Design the see-through canopy over the nose of a toy space rover, ahead of its driver. It should look like armoured spacecraft bodywork. Datum: front axle's centre on the mid-plane; x across, y aft, z up, in mm.
- Body: two upright pegs, 2.5 mm thick and 2.2 long, at x ±7, y −4, on its top at z 44.
- Nose plate: its top lies at z 46.2. Its wings lie along the body's flanks, out to x ±15.7; they end at y 7.0 up to z 43, and from there slope to y 4.7 at the top.
- Flanks: the body's face at x ±14.4 and a side cover's inner face at ±15.75 leave a gap. A boss of the cover, 3.6 mm thick, crosses it at y 22.5, z 34.
- Deck: its skirts fill the flanks out to x ±15.7 from y 26.9; a tongue, x ±12.6 with its top at z 47.6, reaches forward to y 13.
- A cap on each side sends a 3.4 mm snap shank, with 0.3 mm barbs fore and aft, through that gap into the body at y 17, z 39.5.
- Turning drill blades begin at y −14.5.
- The driver's seat begins at y 12.8; its armrests reach x ±12 from y 21.
- A child fits it by hand, without tools.
- Sunlight, up to 50 °C; 100,000 a year.

Clear, tough and warm in the sun means polycarbonate, injection moulded, with a 1.5 mm wall. It must be a UV-stabilised grade, for plain polycarbonate yellows and turns brittle in sunlight.

The wall is not kept everywhere. A plain round groove across the hump, with its front wall at y = −5.7, would leave a solid block over 3 mm thick ahead of it, which shows as a sink or a bubble in clear plastic. So the groove's front wall stands at y = −7.0, on a square foot. That leaves about 1.6 mm at half its height, and 2.3 mm in the corner where it meets the groove's floor; a faint sink may still show there.

The canopy drops from above, so it is drawn upward in the mould too. It opens toward the seat from y = 12.4, and low flanks run on beside the driver to y = 26.6, outside his armrests. The prow ends at y = −13.1, which leaves 1.4 mm to the blades.

Two posts take the body's pegs in 2.7 mm holes. They only locate, so they are loose. The holding is done by an ear on each side, 1.25 mm thick at its root, that hangs in the gap between body and cover. The cap's shank passes through it and locks it. The ear's hole is a slot, 4.2 mm long and 3.6 mm high, so that the barbs go through while the ear stays put in height.

The ear's sloping rear edge starts at y = 20.5, which clears the cover's boss by 0.3 mm. From 21.0 it would clear it by only 0.04 mm, so the usual scatter of mouldings could make it ride on the boss and hold the canopy up.

The armour look comes from panels sunk 0.4 mm, shallow enough to leave over a millimetre of wall. Slides form those in the flanks and the front.

The part in CadQuery (millimetres):

```python
"""Cowl."""

from math import radians, tan
import cadquery as cq

DRAFT = 0.6  # degrees; faces up to 3 mm deep go without
SLOPE = tan(radians(DRAFT))
PLAY = 0.2  # a loose hole is so much larger than its peg or shank
LEAD = 0.3  # lead-in chamfer
PEG_D = 2.5
SEAT_L = 3.0
BOSS_D = 4.8
BARB = 0.3
BODY_X = 14.4
BODY_TOP = 44.0
SKIN_X = 15.7  # outside of nose wings, cowl ears and deck skirts
PEG_X = 7.0  # the body's upright pegs, each side of the middle
COWL_PEG_Y = -4.0
CAP_AT = (17.0, 39.5)
CAP_SHANK_D = 3.4
COWL_Z, COWL_WALL, COWL_OPEN_Y, COWL_END = 46.3, 1.5, 12.4, 26.6
COWL_PLANS = {COWL_Z: [(3.5, -12.6), (12.6, -8.6), (14.7, 3.5), (SKIN_X, 8.0), (SKIN_X, 30)],
              50.5: [(3.3, -12.2), (11.5, -8.4), (13.5, 3.5), (14.1, 8.0), (14.1, 30)],
              54.5: [(3.0, -11.2), (9.6, -7.8), (11.8, 3.5), (12.2, 8.0), (12.2, 30)]}
COWL_SKYLINE = [(-14, 50.9), (0, 53.3), (6, 54.1), (13, 54.3), (18, 48.4), (25.4, 48.4), (COWL_END, 46.9)]
HUMP_PLANS = {50.6: [(4.8, -10.8), (6.7, -4.0), (7.6, 3.0), (7.6, COWL_OPEN_Y)], 62.5: [(3.9, -7.2), (4.7, -2.0), (5.2, 3.0), (5.2, 10.4)]}
HUMP_SKYLINE = [(-12, 57.6), (-8.3, 59.0), (-5.0, 59.7), (-2.3, 60.6), (2, 61.6), (6, 62.0), (13, 61.2)]
HUMP_GROOVE_AT, HUMP_GROOVE_W = (-4.0, 57.7), 3.4
POD_PLANS = {52.4: [(10.6, -2.0), (11.6, 11.7)], 57.8: [(9.6, 0.0), (10.2, 11.0)]}
COWL_EAR_LOW, COWL_RELIEF, COWL_PROW_Y, COWL_ROUND = 35.2, 0.4, -13.1, 0.7
COWL_PANELS = [[(4.6, 51.6), (6.6, 53.1), (10.0, 53.1), (10.6, 52.4), (6.9, 52.3), (5.6, 51.2)],  # brow over the port
               [(6.4, 50.4), (7.3, 51.6), (10.9, 51.7), (12.6, 49.0), (11.2, 47.2), (7.2, 47.2)],  # port
               [(5.0, 50.6), (5.6, 50.5), (6.2, 48.2), (5.6, 48.5)], [(-6.6, 50.0), (-5.6, 50.8), (-4.4, 50.2), (-4.2, 47.4), (-6.2, 47.2)],  # slots
               [(-4.0, 51.6), (0.0, 52.3), (4.0, 52.8), (4.0, 52.3), (0.0, 51.8), (-4.0, 51.1)]]  # seam under the rim
HUMP_PANELS = [[(-0.6, 58.4), (-0.6, 60.0), (4.4, 60.9), (5.0, 58.6)], [(6.2, 58.6), (5.6, 60.9), (8.8, 60.7), (9.6, 58.6)]]
POD_INTAKE, POD_FRAME = (7.3, 8.7, 54.4, 56.6), (6.9, 9.2, 53.8, 57.1)
HUMP_SEAM = (7.4, 7.9, 61.5)  # from y, to y, floor
BROW_PANEL, BROW_BOSS = [(2.0, 52.9), (3.3, 54.2), (2.7, 57.5)], [(1.0, 53.9), (1.9, 54.8), (1.6, 55.8)]
UP = (0, 0, 1)


def across(points):
    """A (y, z) outline extruded over the full width of the cowl."""
    return cq.Workplane("YZ", origin=(-2 * SKIN_X, 0, 0)).polyline(points).close().extrude(4 * SKIN_X)


def forward(y, points, length):
    """An (x, z) outline extruded from y toward the nose."""
    return cq.Workplane("XZ", origin=(0, y, 0)).polyline(points).close().extrude(length)


def both_sides(half):
    return [*half, *[(-u, v) for u, v in reversed(half)]]


def inset(points, by):
    """The polygon with every side moved inward."""
    ring = [cq.Vector(*p) for p in points]
    turn = 1 if sum(a.cross(b).z for a, b in zip(ring, ring[1:] + ring[:1])) > 0 else -1
    normals = [cq.Vector(*UP).cross(b - a).normalized() * turn for a, b in zip(ring, ring[1:] + ring[:1])]
    moved = [p + (m + n) * (by / (1 + m.dot(n))) for p, m, n in zip(ring, normals[-1:] + normals, normals)]
    return [(p.x, p.y) for p in moved]


def loft(sections):
    """Ruled loft through (z, outline) sections."""
    wires = [cq.Wire.makePolygon([cq.Vector(x, y, z) for x, y in points], close=True) for z, points in sections]
    return cq.Workplane(obj=cq.Solid.makeLoft(wires, True))


def drafted(z, points, height, draft=DRAFT):
    """A block that narrows as it leaves the plane at z."""
    return loft([(z, points), (z + height, inset(points, abs(height) * tan(radians(draft))))])


def corners(u0, u1, v0, v1):
    return [(u0, v0), (u1, v0), (u1, v1), (u0, v1)]


def tiers(plans, wall=0):
    return loft([(z, inset(both_sides(half), wall)) for z, half in plans.items()])


def turned(at, profile):
    """A round upright feature: profile is (radius, height)."""
    points = [(0, profile[0][1]), *profile, (0, profile[-1][1])]
    return cq.Workplane("XZ").polyline(points).close().revolve(360, (0, 0), (0, 1)).translate(at)


def socket(at, d=PEG_D, depth=SEAT_L, lead=LEAD):
    """Straight round its peg, drafted beyond."""
    beyond = [(d / 2 - (depth - SEAT_L) * 2 * SLOPE, depth)] if depth > SEAT_L + LEAD else []
    return turned(at, [(d / 2 + lead, 0), (d / 2, lead), (d / 2, SEAT_L if beyond else depth), *beyond])


def skyline(points, drop=0):
    return across([(points[0][0], 40), *[(y, z - drop) for y, z in points], (points[-1][0], 40)])


def cowl_tier(plans, line, wall=0):
    return tiers(plans, wall).intersect(skyline(line, wall))


def rounded(block, radius, ahead_of=COWL_END):
    """With the rim of its roof blended into its walls."""
    edges = [edge for face in block.faces().vals() if face.normalAt().z > 0.6 for edge in face.Edges()]
    rim = [edge for edge in edges if sum(edge.isSame(other) for other in edges) == 1 and edge.Center().y < ahead_of]
    return block.newObject(rim).fillet(radius)


def cowl_post(side, top):
    """Takes a peg of the body."""
    return turned((side * PEG_X, COWL_PEG_Y, BODY_TOP), [(BOSS_D / 2 + h * SLOPE, h) for h in (0, top - BODY_TOP)])


def cowl_room():
    """The hollow under the cowl, open toward the seat."""
    groove_y, groove_z = HUMP_GROOVE_AT
    clear = HUMP_GROOVE_W / 2 + COWL_WALL
    hump = cowl_tier(HUMP_PLANS, HUMP_SKYLINE, COWL_WALL).cut(
        across([(-14, groove_z - clear), (groove_y + clear - 1.5, groove_z - clear), (groove_y + clear, groove_z - 1.5), (groove_y + clear + 0.3, 70), (-14, 70)]))
    hump_z = min(HUMP_PLANS)
    hump_foot = (
        cq.Workplane("XY", origin=(0, 0, hump_z))
        .polyline(inset(both_sides(HUMP_PLANS[hump_z]), COWL_WALL)).close()
        .extrude(-2)
    )
    rear = tiers(COWL_PLANS, COWL_WALL).intersect(across(corners(COWL_OPEN_Y, 40, 40, 70)))
    room = (
        cowl_tier(COWL_PLANS, COWL_SKYLINE[:4], COWL_WALL)
        .union(hump)
        .union(rear)
        .union(drafted(50, corners(-8.9, 8.9, 2.0, 10.0), 6.3, 3))
        .union(hump_foot)
    )
    for s in (-1, 1):
        room = room.cut(cowl_post(s, HUMP_GROOVE_AT[1]))
    return room


def flank_panels():
    """What is sunk into the flanks of the cowl, and the holes in its ears."""
    sunk = (
        cq.Workplane("YZ", origin=(-2 * SKIN_X, 0, 0))
        .center(*CAP_AT)
        .slot2D(CAP_SHANK_D + 2 * BARB + PLAY, CAP_SHANK_D + PLAY)
        .extrude(4 * SKIN_X)
    )
    for plans, panels in ((COWL_PLANS, COWL_PANELS), (HUMP_PLANS, HUMP_PANELS)):
        core = tiers(plans, COWL_RELIEF)
        for points in panels:
            sunk = sunk.union(across(points).cut(core))
    return sunk


def front_panels():
    """What is sunk into the brow and the two pods."""
    brow = (
        forward(-7, both_sides(BROW_PANEL), 10)
        .cut(tiers(HUMP_PLANS, COWL_RELIEF))
        .cut(forward(-7, both_sides(BROW_BOSS), 3))
    )
    pods = (
        forward(0.5, corners(*POD_FRAME), 17.5)
        .cut(tiers(POD_PLANS, COWL_RELIEF))
        .union(forward(0.5, corners(*POD_INTAKE), 17.5))
        .mirror("YZ", union=True)
    )
    return brow.union(pods)


cowl = (
    rounded(cowl_tier(COWL_PLANS, COWL_SKYLINE), COWL_ROUND, COWL_SKYLINE[2][0])
    .union(rounded(cowl_tier(HUMP_PLANS, HUMP_SKYLINE), COWL_ROUND))
    .union(rounded(tiers(POD_PLANS), COWL_ROUND / 2))
    .union(loft([(COWL_Z, corners(-1.7, 1.7, COWL_PROW_Y, -11)), (50.5, corners(-1.5, 1.5, -12.7, -11)), (52.3, corners(-1.0, 1.0, -12.0, -10))]))  # prow rib
)
for x, y in [(s * 8.3, y) for s in (-1, 1) for y in (4.1, 6.7)]:
    cowl = cowl.union(drafted(max(POD_PLANS), corners(x - 0.9, x + 0.9, y - 1, y + 1), 0.4, 20))  # vents
groove = (
    cq.Workplane("YZ", origin=(-2 * SKIN_X, 0, 0)).circle(HUMP_GROOVE_W / 2).extrude(4 * SKIN_X)
    .union(across(both_sides([(HUMP_GROOVE_W / 2, 0), (HUMP_GROOVE_W / 2 + 0.6, 4)])))
    .union(across([(-3.0, -1.6), (0, -1.6), (0, 3), (-3.1, 3)]))  # square foot at y = -7.0, so that no thick block stands ahead of it
    .translate((0, *HUMP_GROOVE_AT))
)
cowl = cowl.cut(groove).cut(across(corners(*HUMP_SEAM, 70))).cut(cowl_room())

# The body's pegs locate the cowl, and the side caps lock it through its ears
ear = [(4.9, COWL_Z), (7.2, 43.1), (7.4, 39.0), (13.0, COWL_EAR_LOW), (20.5, COWL_EAR_LOW), (COWL_END - 0.3, 39.0), (COWL_END, COWL_Z)]  # its rear slope clears the cover's boss
ears = (
    drafted(COWL_Z, corners(BODY_X + 0.05, SKIN_X, 0, COWL_END + 1), COWL_EAR_LOW - COWL_Z)
    .intersect(across(ear))
    .mirror("YZ", union=True)
)
cowl = cowl.union(ears)
for s in (-1, 1):
    cowl = cowl.union(cowl_post(s, COWL_Z))
    cowl = cowl.cut(socket((s * PEG_X, COWL_PEG_Y, BODY_TOP), PEG_D + PLAY, 6.5))
for sunk in (flank_panels(), front_panels()):
    cowl = cowl.cut(sunk)

result = cowl
```
